Belt pulley for a mower clutch, 50,000 a year, 1.2 kg at most. Height 0 is the lower face of its ball bearing.

- Belt: B or 5L section, centre at +11, pulley 134 mm outside, pull 2,000 N.
- Bearing: 35 x 62 x 14, pressed in. Only its outer ring may touch. A DIN 984 circlip, 62 x 2, holds it (groove 65 x 2.15).
- Drive: six packs of leaf springs riveted against a face at -4.6, on radius 26, every 60°, bringing up to 130 N m. Rivets are 5 mm and grip 2 mm of this part; their tails, 7.5 x 1.6 mm, must stay below the bearing.
- A 40.05 mm sleeve turns through the middle.
- Rivet heads on a disc underneath reach -3.9 between radius 57 and 67.
- Height available above: 32 mm.

It works in grass dust and rain.

Rim, web and hub are one C45 forging, so no weld can distort the bearing seat. C45 is also harder than mild steel against a dusty belt. Seat, circlip groove and belt groove are turned in one chucking and run true to each other.

The 34° belt groove is 14 mm deep with 3 mm root radii. A forged trough between rim and hub, with 5° draft, saves about 0.5 kg and brings the part to about 1 kg. It leaves 7.5 mm behind the groove root and a 3.5 mm web at its floor.

The bearing rests on a shoulder at 0. Inside 57 mm diameter the metal is relieved by 1 mm, clear of seals and inner ring.

A 76 mm spigot reaches down to the leaves at -4.6; outside it the underside is at +0.5, clear of the rivet heads. Six 5.2 mm holes have 9 mm counterbores from the bearing side, leaving a 2 mm floor and sinking the tails 1 mm below the bearing. A 41 mm hole clears the sleeve.

The model, in FreeCAD:

```python
"""Pulley. The bearing's lower face, height 0 in the brief, is at Z = 48 here; the way up is the same."""

import FreeCAD as App
import Part
from FreeCAD import Vector
from math import atan, cos, radians, sin, tan

BEARING_D = 62
BEARING_W = 14
BEARING_Z = 48
FIT = 0.01
SEAT_D = BEARING_D - FIT
RING_T = 2
GROOVE_D = 65
GROOVE_W = 2.15
RING_PLAY = 0.05
TOP, ARMATURE_TOP = 70, 41.2
LEAF_T = 0.6
PACK = 2
LEAF_DROP = 1  # from the pulley down to the armature
HUB_Z = ARMATURE_TOP + PACK * LEAF_T + LEAF_DROP
RING_Z = BEARING_Z + BEARING_W
GROOVE_Z = RING_Z + RING_T + RING_PLAY - GROOVE_W
LEAVES = 6
LEAF_R = 26
COUNTERBORE = 9
RIVET_HOLE = 5.2
FLOOR_T = 2
PULLEY_D, RIM_W, RIM_H, PULLEY_EDGE, HUB_D = 134, 1.8, 0.4, 0.4, 69.5
BELT_Z, BELT_W, BELT_DEPTH, ROOT_RADIUS, FLANK = 59, 16.2, 14, 3, tan(radians(17))
TROUGH_R, TROUGH_Z, TROUGH_EDGE, TROUGH_BLEND, HUB_BLEND = 45.5, 52, 4.5, 3, 4.5
PULLEY_Z, SPIGOT_D, SPIGOT_BLEND, HUB_HOLE, RELIEF_D, RELIEF_Z = 48.5, 76, 2, 41, 57, 47
TROUGH_DRAFT = tan(radians(5))  # the trough is left as forged
ROOT_R, ROOT_W = PULLEY_D / 2 - BELT_DEPTH, BELT_W - 2 * BELT_DEPTH * FLANK
DISH_Z = TOP - RIM_H - (PULLEY_D / 2 - RIM_W - TROUGH_R) * FLANK
BELT_LINE = [(PULLEY_D / 2, BELT_Z - BELT_W / 2, PULLEY_EDGE), (ROOT_R, BELT_Z - ROOT_W / 2, ROOT_RADIUS),
             (ROOT_R, BELT_Z + ROOT_W / 2, ROOT_RADIUS), (PULLEY_D / 2, BELT_Z + BELT_W / 2, PULLEY_EDGE)]
TROUGH_LINE = [(TROUGH_R, DISH_Z, TROUGH_EDGE), (TROUGH_R - (DISH_Z - TROUGH_Z) * TROUGH_DRAFT, TROUGH_Z, TROUGH_BLEND),
               (HUB_D / 2 + (TOP - TROUGH_Z) * TROUGH_DRAFT, TROUGH_Z, HUB_BLEND)]


def outline(points):
    """A face with corners (x, z), or (x, z, radius) where they are rounded."""
    corners = [Vector(p[0], 0, p[1]) for p in points]
    bends = []
    for i, point in enumerate(points):
        here = corners[i]
        if len(point) == 3:
            radius = point[2]
            back = (corners[i - 1] - here).normalize()
            ahead = (corners[(i + 1) % len(corners)] - here).normalize()
            half = back.getAngle(ahead) / 2
            middle = here + (back + ahead).normalize() * (radius / sin(half) - radius)
            bends.append([here + back * (radius / tan(half)), middle, here + ahead * (radius / tan(half))])
        else:
            bends.append([here])
    edges = []
    for bend, following in zip(bends, bends[1:] + bends[:1]):
        if len(bend) == 3:
            edges.append(Part.Arc(*bend).toShape())
        edges.append(Part.LineSegment(bend[-1], following[0]).toShape())
    return Part.Face(Part.Wire(edges))


r, lip, spigot = PULLEY_D / 2, PULLEY_D / 2 - RIM_W, SPIGOT_D / 2
draft = atan(TROUGH_DRAFT)
# the hub's rim
hub_rim = [(HUB_D / 2 + PULLEY_EDGE * sin(draft), TOP - PULLEY_EDGE * cos(draft)), (HUB_D / 2 - PULLEY_EDGE, TOP),
           (SEAT_D / 2 + PULLEY_EDGE, TOP), (SEAT_D / 2, TOP - PULLEY_EDGE)]
profile = outline([(HUB_HOLE / 2, HUB_Z), (spigot, HUB_Z), (spigot, PULLEY_Z, SPIGOT_BLEND), (r, PULLEY_Z, PULLEY_EDGE), *BELT_LINE,
                   (r, TOP, PULLEY_EDGE), (lip, TOP), (lip, TOP - RIM_H), *TROUGH_LINE, *hub_rim,
                   (SEAT_D / 2, BEARING_Z), (RELIEF_D / 2, BEARING_Z), (RELIEF_D / 2, RELIEF_Z), (HUB_HOLE / 2, RELIEF_Z)])

groove = Part.makeCylinder(GROOVE_D / 2, GROOVE_W, Vector(0, 0, GROOVE_Z))

holes = []
for i in range(LEAVES):
    angle = radians(i * 360 / LEAVES)
    x, y = LEAF_R * cos(angle), LEAF_R * sin(angle)
    holes.append(Part.makeCylinder(RIVET_HOLE / 2, BEARING_Z - HUB_Z, Vector(x, y, HUB_Z)))
    holes.append(Part.makeCylinder(COUNTERBORE / 2, BEARING_Z - HUB_Z - FLOOR_T, Vector(x, y, HUB_Z + FLOOR_T)))

result = profile.revolve(Vector(0, 0, 0), Vector(0, 0, 1), 360).cut(groove).cut(holes)
Part.show(result)
```
